Cover for the terminal box on top of a generator. The box is folded from 1.5 mm sheet, 260 x 330 mm outside and 90 mm deep, open at the top. In the middle of each 330 mm side, 10 mm below the rim, there is a 3.3 mm pilot hole for a 4.2 mm sheet screw. Cables enter one 330 mm side with their glands centred 38 mm above the floor; the largest is 46 mm across its hexagon, so keep clear of everything below 65 mm.

Inside are live terminals at 380 V, so it must only come off with a tool. It sits under a hood, out of the rain, but damp air and vibration reach it. There is free height above. The box is earthed to the generator's frame. We need 12 a year.

A flat cover would need a flange or threads on the box, which has neither: its pilot holes are in the sides. So the cover is a shallow tray that laps over the rim and is screwed from the side.

I cut it from 1.5 mm DC01 by laser, fold four edges and powder coat it. It is 263 x 334 mm outside. The two screwed sides lie close on the box, and the other two have 0.5 mm of play each. The corners are left open, so the sides can spring by the thickness of the paint.

The edges are 23 mm high and lap the box by 20 mm, down to 70 mm above its floor, clear of the glands. The rim meets the tray where its inner bends begin, which sets the height. From there the 4.5 mm holes, 13 mm below the top, line up with the pilots. Two screws keep fingers out and need a screwdriver. They also earth the lid. Their heads alone would sit on its powder coat, and a loose lead inside could then put a phase of the 380 V on it. So each screw gets a 4.3 mm zinc-plated lock washer with outer teeth under its head. It bites through the paint into the lid, and the screw's thread cuts into the steel of the earthed box. The washer is 8 mm across, so its teeth land outside the 4.5 mm hole.

The part in FreeCAD (millimetres):

```python
"""Terminal lid, drawn upside down: its top lies on z = 0 and its edges point up."""

import math

import FreeCAD as App
import Part
from FreeCAD import Vector

BOX_T = 1.5
TERMINAL_BOX = (260, 330, 90)
LID_D = 20


def block(x, y, z):
    """A box between two values on each axis."""
    return Part.makeBox(abs(x[1] - x[0]), abs(y[1] - y[0]), abs(z[1] - z[0]), Vector(min(x), min(y), min(z)))


def u_edges(a, low, high, r):
    """A U on the XZ plane, of half width a, with its two corners rounded."""
    s = r * (1 - math.sqrt(0.5))
    return [
        Part.LineSegment(Vector(-a, 0, high), Vector(-a, 0, low + r)).toShape(),
        Part.Arc(Vector(-a, 0, low + r), Vector(-a + s, 0, low + s), Vector(-a + r, 0, low)).toShape(),
        Part.LineSegment(Vector(-a + r, 0, low), Vector(a - r, 0, low)).toShape(),
        Part.Arc(Vector(a - r, 0, low), Vector(a - s, 0, low + s), Vector(a, 0, low + r)).toShape(),
        Part.LineSegment(Vector(a, 0, low + r), Vector(a, 0, high)).toShape(),
    ]


def bent_strip(across, length, depth, t, r):
    """A sheet along Y with two sides folded up; r is the inner radius."""
    a = across / 2
    outer = u_edges(a, 0, depth, r + t)
    inner = u_edges(a - t, t, depth, r)
    right = Part.LineSegment(Vector(a, 0, depth), Vector(a - t, 0, depth)).toShape()
    left = Part.LineSegment(Vector(-a + t, 0, depth), Vector(-a, 0, depth)).toShape()
    section = Part.Face(Part.Wire([*outer, right, *inner[::-1], left]))
    return section.translated(Vector(0, -length / 2, 0)).extrude(Vector(0, length, 0))


def tray(w, h, depth, t):
    """A sheet on z = 0 with four sides folded up at a radius of one thickness, and relieved corners."""
    strip = bent_strip(w, h - 6 * t, depth, t, t)
    parts = [bent_strip(h, w - 6 * t, depth, t, t).rotated(Vector(0, 0, 0), Vector(0, 0, 1), 90)]
    for side in (-1, 1):
        parts.append(block((side * w / 2, side * (w / 2 - t)), (-h / 2, h / 2), (3 * t, depth)))
        parts.append(block((-w / 2 + t + 0.5, w / 2 - t - 0.5), (side * h / 2, side * (h / 2 - t)), (3 * t, depth)))
    return strip.multiFuse(parts).removeSplitter()


def make_lid(w, h):
    """It laps over its box, whose rim meets it just inside the bends."""
    lid = tray(w + 2 * BOX_T, h + 2 * BOX_T + 1, LID_D + 2 * BOX_T, BOX_T)
    hole = Part.makeCylinder(4.5 / 2, 2 * w, Vector(-w, 0, LID_D / 2 + 2 * BOX_T), Vector(1, 0, 0))
    return lid.cut(hole)  # a toothed washer under each screw's head earths the lid


result = make_lid(*TERMINAL_BOX[:2])
Part.show(result)
```
